- Lower shell of a round housing for a satellite receiver and compass, on top of a quadcopter's mast.
- Datum: centre of the shell's underside; nose toward −y.
- Board: 42.1 mm across and 1.2 thick, with parts on its underside 12 × 16 mm and 1.6 deep. Its screw holes lie on a 17 mm radius at 0, 100, 180 and 270 degrees.
- Upper shell: 52.5 mm across at the joint, which is level with the board's top face. Its bosses take 2.2 mm tapping screws from below, heads 4.2 across and 1.8 high.
- Seat: a metal flange, glued to the shell's underside, 22 mm across and 1.5 thick, with 2.5 mm holes at (0, −8) and (0, 6.5), which set the heading.
- The lead, 2.6 mm, leaves at 50 degrees through the joint.
- Full sun, dry air. 1,000 a year, all visible to the buyer.

Sunlight and radio choose the material: ASA keeps its colour outdoors and doesn't screen the receiver. A thin dish with bosses and pegs is a natural moulding, with an even 1.5 mm wall.

The depth adds up from the floor: 1.5 mm of wall, 0.2 of air, 1.6 of parts and 1.2 of board make 4.5. The rim then lies level with the board. Four bosses, 1.8 mm high, carry it at the uneven screw angles, so it goes in only one way.

The screw heads sink into 2 mm counterbores from below and stay 0.2 under the face. That leaves 1.3 mm of plastic under each head. Two tapered pegs, 2.2 to 2.4 mm across and 1.5 long, enter the seat and fix the heading; they are loose in their holes, and the glue on the flange holds the shell down. The mould is fed at the tip of one peg, so the mark faces down through the seat's hole and the rim stays clean. A half-round notch of 1.6 mm radius passes the lead.

The model, in build123d:

```python
"""Puck base."""

import math
from build123d import *

SEAT_T = 1.5
PUCK_D = 52.5
PUCK_DISH = 4.5
PUCK_WALL = 1.5
PUCK_SCREW_R, PUCK_LEAD, GPS_BOARD_T = 17, 50, 1.2
PUCK_PEG_HOLE, PUCK_PEGS = 2.5, [(0, -8), (0, 6.5)]  # unevenly spaced, so that the puck fits its seat one way only
PUCK_SCREW_ANGLES = (0, 100, 180, 270)  # likewise the compass board in the puck
UP = (Align.CENTER, Align.CENTER, Align.MIN)
DOWN = (Align.CENTER, Align.CENTER, Align.MAX)
CUT = Mode.SUBTRACT


def polar(r, angle):
    return r * math.cos(math.radians(angle)), r * math.sin(math.radians(angle))


PUCK_SCREWS = [polar(PUCK_SCREW_R, a) for a in PUCK_SCREW_ANGLES]


def puck_dish(wall=0.0):
    r = PUCK_D / 2 - wall
    with BuildPart() as dish:
        with BuildSketch(Plane.XZ):
            with BuildLine():
                Polyline((r, PUCK_DISH), (0, PUCK_DISH), (0, wall), (PUCK_D / 2 - 5, wall))
                TangentArc((PUCK_D / 2 - 5, wall), (r, PUCK_DISH), tangent=(1, 0))
            make_face()
        revolve(axis=Axis.Z)
    return dish.part


def puck_notch():
    """Way for the lead, half in each shell."""
    return Solid.make_cylinder(1.6, 8, Plane((*polar(PUCK_D / 2 - 5, PUCK_LEAD), 0), z_dir=(*polar(1, PUCK_LEAD), 0)))


with BuildPart() as shell:
    add(puck_dish())
    add(puck_dish(PUCK_WALL), mode=CUT)
    with Locations(*[(x, y, PUCK_WALL) for x, y in PUCK_SCREWS]):  # bosses
        Cone(3.8, 3.5, PUCK_DISH - GPS_BOARD_T - PUCK_WALL, align=UP)
    with Locations(*PUCK_SCREWS):
        Cylinder(2.3, 2, align=UP, mode=CUT)
        Cylinder(1.2, PUCK_DISH, align=UP, mode=CUT)
    with Locations((0, 0, PUCK_DISH)):
        add(puck_notch(), mode=CUT)
    with Locations(*PUCK_PEGS):
        Cone(PUCK_PEG_HOLE / 2 - 0.15, PUCK_PEG_HOLE / 2 - 0.05, SEAT_T, align=DOWN)

result = shell.part
```
